- Front half of the joint between a toy's torso and its left arm. The arm swings about a sideways axis and lifts about a fore-and-aft one.
- Datum: where the two axes cross; distances run inboard. The back half meets it on the plane of both axes. A 2.6 × 8 mm thread-forming screw comes through the back half, its head seated 2.8 mm behind that plane; a recess there takes the tip of a 5.4 mm boss, 1 mm deep.
- Torso: its side lies at 25.5 mm, with 14.25 mm half bores in its 2 mm wall and in a 1.3 mm rib that ends at 45.3 mm. Inside the wall, from about 27.5 mm, a shoulder can bear.
- Click wheel: an 8.56 mm square socket from 45.75 to 53 mm.
- Upper arm: a lift post of about 8.5 mm. An O-ring of 10.6 × 1.8 mm presses on this part 9 mm ahead of the datum. The arm's notch stops on edges 6.5 mm above and below the axis.
- The arm's round top has a radius of about 21.5 mm; the gap to the torso should look closed.
- Load: 12 N at up to 185 mm from the torso's side.
- 100,000 a year; visible, silver; no sliding cores.

Splitting the joint on the plane of both axes lets a plain mould form shaft, eye and hood in one ABS piece, which is then sprayed silver.

The shaft is 14 mm across. Picking the toy up by the hand gives 12 N × 185 mm = 2.2 N m; with both halves acting together on about 1,540 mm⁴ that is 10 MPa. A pocket on the parting keeps the walls even. An 18 mm flange inside the torso's wall stops the arm from being pulled out, and the end is an 8.4 mm square for the click wheel.

Outboard, a tongue 13 mm high ends in the eye, with a 9 mm bore for the post. The tongue's edges are the lift's stops, and the eye's front face, at 9 mm, bears the O-ring.

A thin hood follows the arm's round top and fills the gap to the torso. In it stands the boss for the one screw that joins the halves.

The model, in CadQuery:

```python
"""Left shoulder front."""

import math
import cadquery as cq

SHOULDER_X = 80  # lift axis
WALL = 2
DRAFT, PIN_DRAFT, CORE_DRAFT = 1, 0.7, 0.55
LEAD_IN = 0.4
PILOT_D = 2.1
BOSS_D = 5.4
BOSS_TIP = 1
PIVOT_BORE = 9  # runs on a post
BOXY = [(-1, 0), (-0.98, 0.35), (-0.955, 0.7), (-0.92, 0.95), (-0.7, 1), (0, 1), (0.7, 1), (0.92, 0.95), (0.955, 0.7), (0.98, 0.35), (1, 0)]
HOOD_ROWS = [(-10, -25, -22.6, -6, 6), (-3, -25, -22.4, -13, 13), (6, -25, -22.2, -17, 17), (13, -25, -18.5, -18, 18), (20, -25, -11, -15, 15), (24, -25, -9, -10, 10), (26, -24.5, -11, -5, 5)]
HOOD_SCREW, HOOD_ROOM = (-19.4, 19), [(10.5, -23.4, -22, -15, 15), (13, -23.4, -20.4, -15.5, 15.5), (20, -23.4, -13.2, -12.5, 12.5), (24.3, -23.2, -11.4, -6, 6)]
SHAFT_D, SHAFT_FLANGE, SHAFT_SQUARE, SQUARE_X = 14, (18, 49.6, 51.6), 8.4, (27, 34.5)  # x from the robot's middle
TONGUE_HALF, EYE_R, EYE_HALF = 6.5, 9.5, 9


def slope(angle):
    return math.tan(math.radians(angle))


def at(x):
    return x - SHOULDER_X


def smooth(rows, count):
    """Rows at even steps, on curves that pass through the given ones and never overshoot them."""
    steps = [math.hypot(b[0] - a[0], max(abs(v - u) for u, v in zip(a[1:], b[1:]))) for a, b in zip(rows, rows[1:])]
    rates = [[(v - u) / h for u, v in zip(a, b)] for a, b, h in zip(rows, rows[1:], steps)]
    leans = [rates[0], *([2 * p * q / (p + q) if p * q > 0 else 0 for p, q in zip(a, b)] for a, b in zip(rates, rates[1:])), rates[-1]]
    run, out = [sum(steps[:k]) for k in range(len(steps) + 1)], []
    for i in range(count):
        s = i * run[-1] / (count - 1)
        k = min(sum(r <= s for r in run), len(steps)) - 1
        t, h = (s - run[k]) / steps[k], steps[k]
        out.append([(1 + 2 * t) * (1 - t) ** 2 * a + t * (1 - t) ** 2 * h * p + t * t * (3 - 2 * t) * b + t * t * (t - 1) * h * q
                    for a, b, p, q in zip(rows[k], rows[k + 1], leans[k], leans[k + 1])])
    return out


def pole_curve(p):
    """The clamped cubic B-spline with poles p and even knots, drawn through its points at the knots."""
    points = [
        p[0],
        (p[1] * 3 + p[2] * 7 + p[3] * 2) * (1 / 12),
        *((a + b * 4 + c) * (1 / 6) for a, b, c in zip(p[2:-2], p[3:-2], p[4:-2])),
        (p[-2] * 3 + p[-3] * 7 + p[-4] * 2) * (1 / 12),
        p[-1],
    ]
    tangents = [(p[1] - p[0]) * 3, (p[-1] - p[-2]) * 3]
    return cq.Edge.makeSpline(points, tangents, parameters=[float(k) for k in range(len(points))], scale=False)


def form(rows, shape, facets=False, past=1.0, count=16, draft=0.0):
    """Half of a sculpted body, lofted through rows (z, from x, to x, depth on the minus side, depth on the plus side).
    It reaches a little past the parting, and its ends lean by the draft."""
    rows = [(*r[:3], abs(r[3])) for r in rows]
    if not facets:
        rows = smooth(smooth(rows, 40), count)
    sections = []
    for t, a0, a1, depth in rows:
        poles = [((a0 + a1) / 2 + a * ((a1 - a0) / 2 - b * depth * slope(draft)), b * depth) for a, b in shape]
        for end, near in ((0, 1), (-1, -2)):
            (x, y), (u, v) = poles[end], poles[near]
            poles[end] = (x + (x - u) * past / v, y + (y - v) * past / v)
        lean = slope(DRAFT) * (1 - 2 * (t - rows[0][0]) / (rows[-1][0] - rows[0][0]))
        points = [cq.Vector(x, -y, t + lean * y) for x, y in poles]
        sections.append(cq.Wire.assembleEdges([pole_curve(points), cq.Edge.makeLine(points[-1], points[0])]))
    return cq.Workplane(obj=cq.Solid.makeLoft(sections, facets))


def prism(x0, x1, z0, z1, start, end, draft=DRAFT, r=0):
    """A rectangle extruded toward -y, from depth start to depth end; it narrows on its way by the draft."""
    section = cq.Sketch().rect(x1 - x0, z1 - z0)
    if r:
        section = section.vertices().fillet(r)
    plane = cq.Workplane("XZ", origin=((x0 + x1) / 2, -start, (z0 + z1) / 2))
    return plane.placeSketch(section).extrude(end - start, taper=draft)


def peg(d, start, end, place=(0, 0), draft=PIN_DRAFT):
    """A round of diameter d at depth start that narrows toward end by the draft."""
    length = abs(end - start)
    return cq.Workplane(obj=cq.Solid.makeCone(
        d / 2, d / 2 - length * slope(draft), length,
        cq.Vector(place[0], -start, place[1]), cq.Vector(0, start - end, 0),
    ))


def tap_hole(start, end, place):
    """A hole from start to end, with a lead-in at its mouth."""
    r = PILOT_D / 2
    return (
        cq.Workplane("XY", origin=(place[0], 0, place[1]))
        .polyline([
            (0, 0.1 - start),
            (r + LEAD_IN + 0.1, 0.1 - start),
            (r, -start - LEAD_IN),
            (r - (end - start) * slope(CORE_DRAFT), -end),
            (0, -end),
        ])
        .close()
        .revolve(360, (0, 0, 0), (0, 1, 0))
    )


# All that lies past the parting
beyond = cq.Workplane("XY").box(600, 90, 600, centered=(True, False, True))

# The shaft with its flange
d, x0, x1 = SHAFT_FLANGE
r, root = SHAFT_D / 2, HOOD_ROWS[0][1] + 1
shaft = (
    cq.Workplane("XZ")
    .polyline([
        (at(SQUARE_X[1] - 0.3), 0),
        (at(SQUARE_X[1]), r - 0.4),
        (at(SQUARE_X[1] + 0.4), r),
        (at(x0 - 0.15), r),
        (at(x0), d / 2),
        (at(x1 - 0.15), d / 2),
        (at(x1), r),
        (root, r),
        (root, 0),
    ])
    .close()
    .revolve(360, (0, 0, 0), (1, 0, 0))
    .cut(beyond)
)

# The hood: a half shell with a boss that stands proud of the parting and takes the thread
boss = peg(BOSS_D, -BOSS_TIP, 70, HOOD_SCREW, -PIN_DRAFT)
room = form(HOOD_ROOM, BOXY, facets=True, past=2, draft=CORE_DRAFT).cut(boss)
hood = form(HOOD_ROWS, BOXY, draft=PIN_DRAFT).cut(room).cut(beyond).union(boss.intersect(beyond))

# The square, and the tongue with the lift's eye
half = (
    shaft.union(hood)
    .union(prism(at(SQUARE_X[0]), at(SQUARE_X[1] + 1), -SHAFT_SQUARE / 2, SHAFT_SQUARE / 2, 0, SHAFT_SQUARE / 2, PIN_DRAFT))
    .union(prism(root, 0, -TONGUE_HALF, TONGUE_HALF, 0, EYE_HALF - 0.3))
    .union(peg(2 * EYE_R, 0, EYE_HALF, draft=DRAFT))
)

# Hollows in the tongue, the shaft and the eye
eye_groove = (
    cq.Workplane("XY")
    .polyline([
        (EYE_R - 1.8, 1),
        (EYE_R - 1.9, WALL - EYE_HALF),
        (PIVOT_BORE / 2 + 1.7, WALL - EYE_HALF),
        (PIVOT_BORE / 2 + 1.6, 1),
    ])
    .close()
    .revolve(360, (0, 0, 0), (0, 1, 0))
)
result = (
    half
    .cut(prism(root + 2, -EYE_R + 1, WALL - TONGUE_HALF, TONGUE_HALF - WALL, -1, EYE_HALF - WALL - 0.3, r=1))
    .cut(prism(at(SQUARE_X[1] + 2), root - 1, 2.8 - r, r - 2.8, -1, r - 3.5, r=1))
    .cut(eye_groove)
    .cut(peg(PIVOT_BORE, EYE_HALF + 1, -1))
    .cut(tap_hole(-BOSS_TIP, 12.5, HOOD_SCREW))
)
```
